We need 30,000 frames a year for an indoor racing quadcopter. Origin at its centre, z up from its lowest point, nose toward −y.

- Motors: at (±23, ±23), underside z 4.9, each with three M1.4 threads on a 6.6 mm circle, one pointing outward. A 2 mm shaft clip hangs below.
- Propellers: 31 mm, tips at z 14.5 to 14.9, to be guarded.
- Control board: 28.5 mm square, turned 45°, underside z 12.3. Its rubber grommets, bore 2.6 mm, sit at z 11 on (±18, 0) and (0, ±18). Four motor sockets, 5.5 × 3.2 mm, hang along its edges at (±10.4, ±7.5), with plugs down to z 7.1. A USB socket, 2.5 mm in x and 7.5 mm in y, hangs at (13.1, 0) down to z 7.3; its cable comes from below.
- Canopy feet: above the grommets at z 16.2, with 1.4 mm self-tapping screws reaching 3 mm down. The front screw leans 8° forward. The side feet have conical seats, 2.7 mm wide and 0.4 mm deep.
- Cell: 11 mm wide, 6.0 to 6.5 mm thick, sliding in along y underneath; hold it against 3.1 N.

Stay within 90 × 90 mm. The 27 g craft must survive 2 m drops.

Drops govern, so the frame is one polypropylene moulding that bends before it cracks.

Each propeller gets a ring with a wall of about 0.85 mm, some 0.95 mm clear of the tips. Three arms run from each 1.1 mm motor pad and fork into six ribs. A 2.6 mm hole in the pad clears the shaft clip. Bridges tie the rings together, and webs carry the posts.

The posts are 2.8 mm across, so the 2.6 mm grommets grip them. Their 1.1 mm pilots let the screws form their own threads. Cones on the side posts centre the canopy.

Cells vary by 0.5 mm, so a fixed box would rattle. Two shoes stand 5.7 mm above the lower straps and pinch every cell by at least 0.3 mm. Straps and upper bars are staggered along y, so two plain mould halves form the cradle without slides. Only the leaning front pilot is drilled afterwards.

The model, in CadQuery:

```python
"""Frame."""

import math
import cadquery as cq

MOTOR_XY = 23  # 46 mm between neighbouring axes, 65 mm across
BOARD_PITCH = 25.5  # whoop board pattern, turned 45 degrees
POST_R = BOARD_PITCH / math.sqrt(2)
ROTORS = {1: (-1, 1, 1, 46), 2: (-1, -1, -1, 51), 3: (1, 1, -1, 100), 4: (1, -1, 1, 44)}
DRAFT = 0.6
RING_TOP, RING_BOTTOM = 16.5, 13.1
RING_BORE_R, RING_WALL, RING_FLARE = 16.3, 0.85, 0.25
LIP_R, LIP_W, LIP_H = 17.55, 0.6, 0.5
PAD_BOTTOM, PAD_TOP = 3.8, 4.9
PAD_R, PAD_HOLE_D = 3.4, 2.6
ARM_W, LUG_PAD_D, FORK_R, FORK_ANGLE, FORK_BLEND = 2.4, 3.8, 9.4, 34, 1.5
RIB_W = 1.4
RIB_UNDER = [(8.6, PAD_BOTTOM), (13.2, 5.7), (17.45, RING_BOTTOM - 0.3)]  # radius and height of the ribs' lower edge
RIB_OVER = [(8.4, PAD_TOP), (12.3, 6.7), (RING_BORE_R - 0.02, RING_BOTTOM - 0.3)]  # and of their upper edge
BRIDGE_R, BRIDGE_T, BRIDGE_CAP, BRIDGE_BOTTOM, BRIDGE_BLEND = 26.7, 0.95, 1.25, 13.3, 1.2
WEB_T, WEB_HALF, WEB_DIP, WEB_RISE, WEB_DIP_R = 1.3, 7, 3.2, 5.8, 0.8
WEB_BOTTOM, WEB_END, WEB_SWELL, WEB_SWELL_END = 9.5, 11.1, 1.3, 4.8  # the web reaches lowest, and is as wide as the seat, under its post, and narrows toward the rings
POST_SEAT, POST_SEAT_D, POST_D, POST_PILOT = 11, 4.2, 2.8, 1.1
SPIGOT_H, SPIGOT_CONE = 0.4, 25  # the side posts end in cones, which centre the canopy's feet
FRONT_LEAN, FRONT_PIVOT, FRONT_PILOT_L = 8, 1.3, 3.6  # the front screw leans forward, so that a straight driver passes the lens
CELL_W, CELL_H = 11, 6.2  # a 1S 300 mAh stick cell, 6 to 6.5 thick
CRADLE_W, CRADLE_H, CRADLE_WALL, FLOOR_T = CELL_W + 0.5, CELL_H + 0.4, 0.85, 0.9
SHOE_W, SHOE_Y, SHOE_FLAT, SHOE_RAMP, CELL_GRIP = 7, 12, 0.8, 2.2, 0.5
LEAD_IN, STRAP_RAMP, MOUTH_RAMP = 30, 1.1, 1.1  # angle and lengths of the ramps that lead the cell in
STRAP_Y, STRAP_W, STRAP_LIP, STRAP_LIP_W = 4.3, 1.7, 0.7, 9
RAIL_BOTTOM = 4.9
BAR_BOTTOM = FLOOR_T + CRADLE_H
BAR_TOP = BAR_BOTTOM + 1
LEG_X, LEG_T, LEG_Y, LEG_W, LEG_ROUND, LEG_BLEND = 8.1, 1.7, 11.2, 2.5, 2.6, 1
BOARD_ROOM, BOARD_ROOM_Z = 29.4, 9  # the legs step back for the board and its sockets
BOARD_T = 1.6
GROMMET_FLANGE = 1.3
GROMMET_CROWN = 2.3
GROMMET_SQUEEZE = 0.3
BOARD_Z = POST_SEAT + GROMMET_FLANGE
BOARD_TOP = BOARD_Z + BOARD_T
POST_TOP = BOARD_TOP + GROMMET_CROWN
GROMMET_H = POST_TOP - POST_SEAT + GROMMET_SQUEEZE
MOUNT_CIRCLE = 6.6
MOUNT_CLEAR = 1.6
TAPER = math.tan(math.radians(DRAFT))
RAMP = math.tan(math.radians(LEAD_IN))
POSTS = [cq.Location((0, 0, 0), (0, 0, 1), 90 * k) * cq.Location((POST_R, 0, 0)) for k in range(4)]  # left, rear, right, front
FOOT_SEATS = [
    *[post * cq.Location((0, 0, POST_TOP)) for post in POSTS[:3]],
    cq.Location((0, -POST_R, POST_TOP - FRONT_PIVOT), (1, 0, 0), FRONT_LEAN) * cq.Location((0, 0, FRONT_PIVOT)),
]
DUCTS = {
    n: cq.Location((sx * MOTOR_XY, sy * MOTOR_XY, 0), (0, 0, 1), math.degrees(math.atan2(sy, sx)))
    for n, (sx, sy, _, _) in ROTORS.items()
}


def polar(radius, angle):
    return radius * math.cos(math.radians(angle)), radius * math.sin(math.radians(angle))


def spin(x, y, angle):
    c, s = polar(1, angle)
    return x * c - y * s, x * s + y * c


def both_sides(half):
    """Close a half outline with its mirror image in x."""
    return [*half, *[(-x, *rest) for x, *rest in half[::-1]]]


def rounded(plan, corners):
    """Draw a closed outline from its (x, y, radius) corners."""
    points = [cq.Vector(x, y) for x, y, _ in corners]
    for i, (_, _, radius) in enumerate(corners):
        corner = points[i]
        back = (points[i - 1] - corner).normalized()
        ahead = (points[(i + 1) % len(points)] - corner).normalized()
        half = back.getAngle(ahead) / 2
        reach = radius / math.tan(half)
        start = corner + back * reach
        plan = plan.lineTo(start.x, start.y) if i else plan.moveTo(start.x, start.y)
        if radius:
            middle = corner + (back + ahead).normalized() * (radius / math.sin(half) - radius)
            plan = plan.threePointArc(middle, corner + ahead * reach)
    return plan.close()


def drafted(plan, height, taper=TAPER):
    """A horizontal outline drawn out along Z, with mitred draft."""
    wire = plan.val()
    end = wire.offset2D(-abs(height) * taper, "intersection")[0].moved(cq.Location((0, 0, height)))
    return cq.Workplane(obj=cq.Solid.makeLoft([wire, end], True))


def turned(*points):
    """A solid of revolution about Z from its (radius, z) outline."""
    return cq.Workplane("XZ").polyline(points).close().revolve(360, (0, 0, 0), (0, 1, 0))


def bowl_curve(points, grow=0.0):
    """Two tangent arcs that leave the pad level and rise to the ring."""
    a, b, c = [(r + grow, z - grow) for r, z in points]
    return (
        cq.Workplane("XZ")
        .moveTo(0, a[1])
        .lineTo(*a)
        .tangentArcPoint(b, relative=False)
        .tangentArcPoint(c, relative=False)
    )


def duct_room(grow=0.0):
    """The room that a ring and its ribs keep free round the propeller."""
    throat = (RING_BORE_R + RING_FLARE + grow, RING_TOP - 0.9)
    mouth = (LIP_R - LIP_W + grow, RING_TOP)
    return (
        bowl_curve(RIB_OVER, grow)
        .lineTo(*throat)
        .tangentArcPoint(mouth, relative=False)
        .lineTo(mouth[0], RING_TOP + 1)
        .lineTo(0, RING_TOP + 1)
        .close()
        .revolve(360, (0, 0, 0), (0, 1, 0))
        .rotate((0, 0, 0), (0, 0, 1), 60)
    )


def duct():
    """Guard ring, motor pad and three forked arms; +X points away from the craft's middle."""
    bowl = (
        bowl_curve(RIB_UNDER)
        .lineTo(LIP_R - 0.08, RING_TOP - LIP_H / 2)
        .lineTo(0, RING_TOP - LIP_H / 2)
        .close()
        .revolve(360, (0, 0, 0), (0, 1, 0))
        .rotate((0, 0, 0), (0, 0, 1), 60)
    )
    fork, tip = cq.Vector(FORK_R, 0), cq.Vector(*polar(LIP_R, FORK_ANGLE))
    along = (tip - fork).normalized()
    end, aside = tip + along * 2, cq.Vector(-along.y, along.x) * (RIB_W / 2)
    crotch = fork + aside + along * ((ARM_W / 2 - aside.y) / along.y)
    half = [
        ((end - aside).x, (end - aside).y, 0.2),
        ((end + aside).x, (end + aside).y, 0.2),
        (crotch.x, crotch.y, FORK_BLEND),
        (PAD_R + 2.4, ARM_W / 2, 4),
        (PAD_R + 0.4, LUG_PAD_D / 2 + 0.1, 4),
    ]
    arm = [
        *[(x, -y, r) for x, y, r in half[::-1]],
        (FORK_R + RIB_W / 2 / along.y, 0, 2 * FORK_BLEND),
        *half,
        (*polar(PAD_R - 0.4, 60), 2),
    ]
    arms = [(*spin(x, y, 120 * k), r) for k in range(3) for x, y, r in arm]
    outside = RING_BORE_R + RING_WALL
    guard = turned(
        (RING_BORE_R - 0.5, RING_BOTTOM),
        (outside, RING_BOTTOM),
        (outside + RING_FLARE, RING_TOP - LIP_H - 0.3),
        (LIP_R - 0.03, RING_TOP - LIP_H),
        (LIP_R, RING_TOP),
        (RING_BORE_R - 0.5, RING_TOP),
    )
    holes = (
        cq.Workplane("XY", origin=(0, 0, PAD_BOTTOM))
        .circle(PAD_HOLE_D / 2)  # room for the shaft's clip
        .polarArray(MOUNT_CIRCLE / 2, 0, 360, 3)
        .circle(MOUNT_CLEAR / 2)
        .extrude(2, both=True)
    )
    return (
        drafted(rounded(cq.Workplane("XY", origin=(0, 0, RING_TOP)), arms), -RING_TOP)
        .intersect(bowl)
        .union(guard)
        .cut(duct_room())
        .cut(holes)
    )


def bridge_plan(width, ring_r, z, inset=0.0):
    """A strip between the two rings on the +X side, blended into them."""

    def ring_y(x, radius):
        return MOTOR_XY - math.sqrt(radius**2 - (x - MOTOR_XY) ** 2)

    bore = RING_BORE_R + RING_WALL / 2 - 0.1 + inset
    rim, reach = ring_r - inset, ring_r + BRIDGE_BLEND
    sides = []
    for side in (1, -1):
        edge = BRIDGE_R + side * (width / 2 - inset)
        centre = BRIDGE_R + side * (width / 2 + BRIDGE_BLEND)
        touch = MOTOR_XY + (centre - MOTOR_XY) * rim / reach
        far = BRIDGE_R + side * (width / 2 + 2 * BRIDGE_BLEND - inset)
        sides.append([
            (edge, ring_y(centre, reach)),
            (touch, ring_y(touch, rim)),
            (far, ring_y(far, rim)),
            (far, ring_y(far, bore)),
        ])
    right, left = sides
    plan = cq.Workplane("XY", origin=(0, 0, z)).moveTo(right[0][0], -right[0][1])
    for start, finish, s in ((right, left, 1), (left, right, -1)):
        a, b, c, d = [(x, s * y) for x, y in start]
        e, f, g, h = [(x, s * y) for x, y in finish]
        middle = (f[0] + g[0]) / 2
        plan = (
            plan.lineTo(*a)
            .tangentArcPoint(b, relative=False)
            .tangentArcPoint(c, relative=False)
            .lineTo(*d)
            .threePointArc((BRIDGE_R, s * ring_y(BRIDGE_R, bore)), h)
            .lineTo(*g)
            .threePointArc((middle, s * ring_y(middle, rim)), f)
            .tangentArcPoint(e, relative=False)
        )
    return plan.close()


def bridge_and_web():
    """What joins two rings on the +X side: the outer bridge, and the web that carries a board post."""
    half = [
        (WEB_T / 2, -WEB_HALF, 0),
        (WEB_T / 2, -WEB_SWELL_END, 2),
        (POST_SEAT_D / 2, -WEB_SWELL, 2),
        (POST_SEAT_D / 2, WEB_SWELL, 2),
        (WEB_T / 2, WEB_SWELL_END, 2),
        (WEB_T / 2, WEB_HALF, 0),
    ]
    side = (
        cq.Workplane("YZ", origin=(POST_R, 0, 0))
        .polyline(both_sides([(WEB_DIP, WEB_BOTTOM), (WEB_HALF + 1, WEB_END), (WEB_HALF + 1, RING_TOP + 1)]))
        .close()
        .extrude(POST_SEAT_D, both=True)
    )
    web = (
        drafted(rounded(cq.Workplane("XY", origin=(POST_R, 0, RING_TOP)), both_sides(half)), WEB_BOTTOM - 1 - RING_TOP)
        .intersect(side)
        .cut(web_dip())
    )
    wall_top, wall_r = RING_TOP - LIP_H, RING_BORE_R + RING_WALL - 0.05
    wall = cq.Solid.makeLoft(
        [bridge_plan(BRIDGE_T, wall_r, z, TAPER * (wall_top - z)).val() for z in (wall_top, BRIDGE_BOTTOM)],
        True,
    )
    cap = bridge_plan(BRIDGE_CAP, LIP_R - 0.05, RING_TOP).extrude(-LIP_H)
    return cq.Workplane(obj=wall).union(cap).union(web)


def web_dip():
    """The notch in a web that the board's corner lies in."""
    half = [(WEB_DIP, POST_SEAT, WEB_DIP_R), (WEB_RISE, RING_TOP, 0), (WEB_RISE, RING_TOP + 1, 0)]
    return rounded(cq.Workplane("YZ", origin=(POST_R, 0, 0)), both_sides(half)).extrude(POST_SEAT_D / 2 + 0.3, both=True)


def spigot():
    """The cone on a side post, which fits the seat under the canopy's foot."""
    root = POST_D / 2 - TAPER * (POST_TOP - POST_SEAT)
    return turned((0, 0), (root, 0), (root - SPIGOT_H * math.tan(math.radians(SPIGOT_CONE)), SPIGOT_H), (0, SPIGOT_H))


def board_post(k):
    """It carries a grommet, and its top is the seat of one of the canopy's feet."""
    cone = turned((0, 0), (POST_D / 2, 0), (POST_D / 2 - TAPER * GROMMET_H, GROMMET_H), (0, GROMMET_H))
    above = cq.Workplane("XY").rect(3 * POST_D, 3 * POST_D).extrude(POST_D)
    post = cq.Workplane(obj=cone.val().moved(POSTS[k] * cq.Location((0, 0, POST_SEAT))))
    post = post.cut(cq.Workplane(obj=above.val().moved(FOOT_SEATS[k])))
    if k % 2:
        return post.faces(">Z").edges().chamfer(0.15)
    return post.union(cq.Workplane(obj=spigot().val().moved(FOOT_SEATS[k])))


def cell_way():
    """The room over a strap's floor, whose outer edge runs down as a ramp."""
    inner, lip = STRAP_Y - STRAP_W / 2, STRAP_Y + STRAP_W / 2 + STRAP_LIP
    return (
        cq.Workplane("YZ")
        .polyline([
            (0, FLOOR_T - 0.3 * RAMP),
            (inner, FLOOR_T - 0.3 * RAMP),
            (inner + 0.3, FLOOR_T),
            (lip - STRAP_RAMP, FLOOR_T),
            (lip, FLOOR_T - STRAP_RAMP * RAMP),
            (lip + 1, FLOOR_T - STRAP_RAMP * RAMP),
            (lip + 1, BAR_TOP + 1),
            (0, BAR_TOP + 1),
        ])
        .close()
        .extrude(CRADLE_W, both=True)
    )


def strap():
    """A loop under the cell; a lip on its floor and a flared wing on each side lead the cell in."""
    inside, outside = CRADLE_W / 2, CRADLE_W / 2 + CRADLE_WALL
    inner, outer = STRAP_Y - STRAP_W / 2, STRAP_Y + STRAP_W / 2
    lip = outer + STRAP_LIP
    plane = cq.Workplane("XY", origin=(0, 0, RAIL_BOTTOM))
    room = drafted(plane.rect(CRADLE_W, 2 * LEG_Y), -RAIL_BOTTOM).intersect(cell_way())
    half = [
        (outside, inner),
        (outside, lip),
        (inside + STRAP_LIP * RAMP, lip),
        (inside - 0.05, outer),
        (STRAP_LIP_W / 2, outer),
        (STRAP_LIP_W / 2 - 0.3, lip),
    ]
    plan = cq.Workplane("XY", origin=(0, 0, RAIL_BOTTOM)).polyline(both_sides(half)).close()
    return drafted(plan, -RAIL_BOTTOM).cut(room)


def cradle():
    """Two yokes that hang from the rings, two rails between them, and two straps under the cell."""
    inside, outside, lean = CRADLE_W / 2, CRADLE_W / 2 + CRADLE_WALL, TAPER * (RING_TOP - RAIL_BOTTOM)
    mouth, sole = LEG_Y + LEG_W, FLOOR_T + CELL_H - CELL_GRIP
    front = [
        (inside, BAR_BOTTOM, 0),
        (inside, RAIL_BOTTOM, 0),
        (LEG_X + LEG_T - lean, RAIL_BOTTOM, LEG_ROUND),
        (LEG_X + LEG_T, RING_TOP, 0),
        (LEG_X, RING_TOP, 0),
        (LEG_X - lean, BAR_TOP, LEG_BLEND),
    ]
    side = [
        (LEG_Y + lean, RAIL_BOTTOM, 0),
        (mouth - lean, RAIL_BOTTOM, LEG_BLEND),
        (mouth, RING_TOP, 0),
        (LEG_Y, RING_TOP, 0),
    ]
    board_room = cq.Workplane("XY", origin=(0, 0, BOARD_ROOM_Z)).polygon(4, BOARD_ROOM * math.sqrt(2))
    cell_mouth = (
        cq.Workplane("XY", origin=(0, 0, BAR_BOTTOM))
        .polyline(both_sides([(inside, mouth - MOUTH_RAMP), (inside + MOUTH_RAMP * RAMP, mouth)]))
        .close()
        .extrude(-BAR_BOTTOM)
    )
    heel, toe = SHOE_Y + SHOE_FLAT / 2, SHOE_Y - SHOE_FLAT / 2
    shoe = (
        cq.Workplane("YZ")
        .polyline([
            (toe, sole),
            (heel, sole),
            (mouth - 2 * lean, BAR_BOTTOM),
            (mouth - 2 * lean, BAR_TOP),
            (toe - SHOE_RAMP, BAR_TOP),
            (toe - SHOE_RAMP, sole + SHOE_RAMP * RAMP),
        ])
        .close()
        .extrude(SHOE_W / 2, both=True)
    )
    yoke = (
        rounded(cq.Workplane("XZ"), both_sides(front))
        .extrude(-2 * LEG_Y)
        .intersect(rounded(cq.Workplane("YZ"), side).extrude(2 * LEG_X, both=True))
        .cut(drafted(board_room, RING_TOP, -TAPER))
        .cut(cell_mouth)
        .union(shoe)
    )
    flare = TAPER * (BAR_TOP - RAIL_BOTTOM)
    rail = [(inside, RAIL_BOTTOM), (outside, RAIL_BOTTOM), (outside + flare, BAR_TOP), (inside + flare, BAR_TOP)]
    rails = (
        cq.Workplane("XZ")
        .polyline(rail)
        .close()
        .polyline([(-x, z) for x, z in rail])
        .close()
        .extrude(-LEG_Y - 0.4)
    )
    part = yoke.union(rails).union(strap())
    return part.union(part.mirror("XZ"))


ring, link, tray, room = duct(), bridge_and_web(), cradle(), duct_room(grow=0.1)

frame = link
for k in range(1, 4):
    frame = frame.union(link.rotate((0, 0, 0), (0, 0, 1), 90 * k))
frame = frame.union(tray)
for k in range(4):
    frame = frame.union(board_post(k))

pilot = cq.Workplane("XY").circle(POST_PILOT / 2).extrude(RING_TOP)  # each screw forms its own thread
for post in POSTS[:3]:
    frame = frame.cut(cq.Workplane(obj=pilot.val().moved(post * cq.Location((0, 0, WEB_BOTTOM)))))
front_pilot = cq.Workplane("XY").circle(POST_PILOT / 2).extrude(-FRONT_PILOT_L)
frame = frame.cut(cq.Workplane(obj=front_pilot.val().moved(FOOT_SEATS[3])))

for place in DUCTS.values():
    frame = frame.cut(cq.Workplane(obj=room.val().moved(place)))
for place in DUCTS.values():
    frame = frame.union(cq.Workplane(obj=ring.val().moved(place)))

result = frame
```
